Design the fixed axle that carries one load wheel of a 3 t driverless truck. It sticks out from the 20 mm web of a steel rail, which has a 40.3 mm hole for it. Inside the web, bronze plugs slide across the hole, so nothing may stand proud there.

Distances run outward from the web's outer face:
- two ball bearings 60 × 110 × 22, inner faces at 15 and 87 mm, with a 50 mm spacer tube between them
- a self-locking nut M55 × 2, 13 mm high, against the outer bearing
- a cover plate at 134 mm, held by two M8 screws 28 mm apart

The wheel's centre plane is at 69.5 mm, and its worst load is 31 kN upward. A ring-shaped brake with a 162 mm bore surrounds the root. The wheel turns and the axle does not. 300 a year.

The bending moment grows toward the web. At the inner bearing's shoulder it is 31 kN × 54.5 mm = 1.7 kN m, which puts 80 MPa into the 60 mm journal. Plain S355 carries that, and it welds to the rail with less preheating than an alloy steel would want.

The axle is turned from bar. A 40 mm pilot passes right through the web and ends flush with its inside, so the plugs slide over it. Next to the web a 76 mm collar gives the weld a large circle and sets the first bearing 15 mm out. Its shoulder drops to 74 mm, to bear on the inner ring only.

The 60 mm seat stops 2 mm short of the outer bearing's face, so the nut clamps the rings and not the axle. A 52 mm relief lets the thread run out. The end, at 134 mm, has two M8 holes 18 mm deep for the cover.

The part in FreeCAD (millimetres):

```python
"""Wheel axle. Its pilot ends flush with the inside of the rail's web, on which the thrust plugs slide."""

import FreeCAD as App
import Part
from FreeCAD import Vector

CHANNEL_T = 20
RAIL_X = 520
WHEEL_BEARING, BEARING_X = (60, 110, 22), (535, 607)  # 6212 with C3 clearance for the pressed outer ring
AXLE_NUT_D = 55
HOOD_X = (462, 654)
CAP_SCREWS = [(-14, 0), (14, 0)]
STUB_PILOT = 40


def drum(d, z, point=(0, 0)):
    return Part.makeCylinder(d / 2, z[1] - z[0], Vector(point[0], point[1], z[0]))


def turned(points):
    """A solid of revolution about z through (diameter, z)."""
    half = [Vector(d / 2, 0, z) for d, z in points]
    face = Part.Face(Part.makePolygon(half + [half[0]]))
    return face.revolve(Vector(0, 0, 0), Vector(0, 0, 1), 360)


seat, nut, end = BEARING_X[0] - RAIL_X, BEARING_X[1] + WHEEL_BEARING[2] - RAIL_X, HOOD_X[1] - RAIL_X
d = WHEEL_BEARING[0]
part = turned([(0, -CHANNEL_T), (STUB_PILOT - 2, -CHANNEL_T), (STUB_PILOT, 1 - CHANNEL_T), (STUB_PILOT, 0), (76, 0), (76, seat - 1), (74, seat), (d, seat), (d, nut - 3), (d - 2, nut - 2),
               (AXLE_NUT_D, nut - 2), (AXLE_NUT_D, end - 1.5), (AXLE_NUT_D - 3, end), (0, end)])
part = part.cut(turned([(52, nut - 2), (d, nut - 2), (d, nut + 2), (52, nut + 2)]))  # thread relief
for point in CAP_SCREWS:
    part = part.cut(drum(8, (end - 18, end), point))

result = part.removeSplitter()
Part.show(result)
```
